One pin links two tilt cylinders to the yoke that carries a forklift's forks.

From the middle of the pin, the yoke's two arms stand at 189 to 214 mm on either side, with bores of 40.05 mm. The cylinders' rod eyes are centred at 113 mm either side, 20.4 mm wide, with PTFE-lined bores of 40.05 mm. Each eye pushes with up to 20 kN at 160 bar, both the same way. The eyes turn on the pin by a few degrees, thousands of times a year, outdoors and without grease.

It has to slide in from one side at assembly and come out again for service. At full side shift, another part comes within 18 mm of an arm's outer face. Quantity: 150 a year.

Bending settles this pin. Each eye pushes 88.5 mm inside the middle of its arm, so 20 kN gives 1,770 N m, and a 40 mm round sees about 280 MPa. That is too much for mild steel. Hardened, ground shafting carries it. Left bare, it would rust outdoors and wear the dry PTFE linings, so it must be bought hard-chromed, 40 mm over the chrome.

So the pin is cut from bought shafting at its full diameter, with no shoulders or grooves where the bending is high. Only the ends are worked: a 1 mm chamfer to lead it through four bores, and an M12 thread 26 mm deep in each.

It is 427.8 mm long, 0.1 mm short of the arms' outer face at each end. Wide washers under the end screws therefore bear on the arms and keep the pin in. With the fork frame and one washer off, it slides out sideways.

The model, in CadQuery:

```python
"""Tilt pin. Clamped between the yoke's arms; the rods' lined eyes turn on it."""

import cadquery as cq

RAIL_FLANGE = 50
STAGE_GAP = 4
OUTER_Y = 350
CARRIAGE_Y = OUTER_Y - 3 * (RAIL_FLANGE + STAGE_GAP)
ARM_Y = CARRIAGE_Y + 1
ARM_T = 25
TILT_PIN_D = 40
PITCH = {3: 0.5, 4: 0.7, 5: 0.8, 6: 1, 8: 1.25, 10: 1.5, 12: 1.75, 16: 2, 20: 2.5}


def blind_thread(body, face, d, depth):
    """Tapped to depth, and drilled three pitches deeper."""
    pitch = PITCH[d]
    return body.faces(face).workplane().cboreHole(round(d - pitch, 1), d, depth, depth + 3 * pitch)


half = ARM_Y + ARM_T - 0.1
p = cq.Workplane("XY").circle(TILT_PIN_D / 2).extrude(half, both=True)
p = p.edges("%CIRCLE").chamfer(1)
for end in (">Z", "<Z"):
    p = blind_thread(p, end, 12, 26)

result = p
```
